A helicopter's swashplate slides up and down on a fixed sleeve round the turning mast. Design that sleeve. Datum: the top face of the mast housing.

Below: the housing has a 125 mm bore, in which the upper bearing's outer ring lies 4 mm down and must be held. M8 threads: six on a 71 mm radius.
Inside: the mast is 80 mm in diameter up to 14 mm above the datum and 79 mm above 17 mm. An 80 × 100 × 10 shaft seal must sit here to keep the oil in.
Outside: the swashplate's ball has a 90 mm bore and is 85 mm long. Its centre travels 36 mm either way from 232 mm height, and needs a stop at both ends.
On the foot: a scissor post with two M6 threads, 26 mm apart, at 70 mm radius.

Side load on the ball is about 0.3 kN. Five a year.

Three jobs share the mast's axis, so one turned part does them all: it guides the ball, carries the seal and holds the bearing's outer ring with a 4 mm spigot.

The track is 89.85 mm in diameter and 157 mm long: the ball's 85 mm plus 72 mm of travel. A shoulder of 98 mm stops it below, and a circlip in a groove stops it above. The circlip also lets the ball come on from the top.

An 82 mm bore leaves at least 1 mm to the mast. The wall behind the track is then 3.9 mm; with the ball at its highest, 0.3 kN × 115 mm / 22,000 mm³ gives under 2 MPa.

6061-T6 is light and turns well from a hollow billet. Bare, it would wear under a sliding ball, so it is hard anodised. The 16 mm flange takes six M8 bolts; the post's screws enter from below with sunk heads, since the housing lies there.

The track has 0.15 mm of play in the ball, because a closer one can jam the swashplate. Aluminium grows more than the steel ball: 90 mm × 11.6 × 10⁻⁶/K × 48 K uses up 0.05 mm, so a track of 89.95 mm has no play left at 68 °C, and sooner if the gearbox heats the sleeve more than the ball. At 89.85 mm, measured after anodising, a sleeve at 90 °C in a ball at 60 °C takes 0.11 mm of the 0.15 mm.

CAD program (CadQuery, mm):

```python
"""Swash guide. Heights count from the input shaft's axis; the mast housing's top face, the brief's datum, is at z = 568."""

import cadquery as cq

DRIVE_Z = 1760  # engine output, input shaft and tail shaft
HOUSING_TOP = 568
GUIDE_BOLTS = (71, 6)
SWASH_Z = 2560
SWASH_SLIDE = 36
POST_R = (70, 95)
POST_SCREW = 13

z, centre = HOUSING_TOP, SWASH_Z - DRIVE_Z
low, high = centre - 42.5 - SWASH_SLIDE, centre + 42.5 + SWASH_SLIDE
track = 89.85 / 2  # after anodising; leaves the aluminium room to grow in the steel ball's 90 mm bore
edge = 0.5  # chamfer on the outside corners

# half section (radius, z)
outside = [
    (62.44 - edge, z - 4), (62.44, z - 4 + edge),
    (62.44, z),
    (92 - edge, z), (92, z + edge),
    (92, z + 16 - edge), (92 - edge, z + 16),
    (54, z + 16),
    (49, z + 40),
    (49, low - edge), (49 - edge, low),
    (track, low),
    (track, high - edge), (track - edge, high),
    (43.25, high),
    (43.25, high + 3.15),
    (track - edge, high + 3.15), (track, high + 3.15 + edge),
    (track, high + 9 - edge), (track - edge, high + 9),
]
inside = [
    (41 + edge, high + 9), (41, high + 9 - edge),
    (41, z + 9 + edge), (41 + edge, z + 9),
    (50, z + 9),
    (50, z - 2 + edge), (50 + edge, z - 2),
    (57, z - 2),
    (57, z - 4 + edge), (57 + edge, z - 4),
]
post_screws = [(side * POST_SCREW, -POST_R[0]) for side in (1, -1)]

guide = (
    cq.Workplane("XZ")
    .polyline(outside + inside)
    .close()
    .revolve(360, (0, 0, 0), (0, 1, 0))
)
guide = (
    guide.copyWorkplane(cq.Workplane("XY", origin=(0, 0, z)))
    .polarArray(GUIDE_BOLTS[0], 0, 360, GUIDE_BOLTS[1])
    .circle(9 / 2)
    .cutBlind(16)
    .pushPoints(post_screws)
    .circle(6.6 / 2)
    .cutBlind(16)
    .pushPoints(post_screws)
    .circle(11 / 2)
    .cutBlind(7)
)

result = guide
```
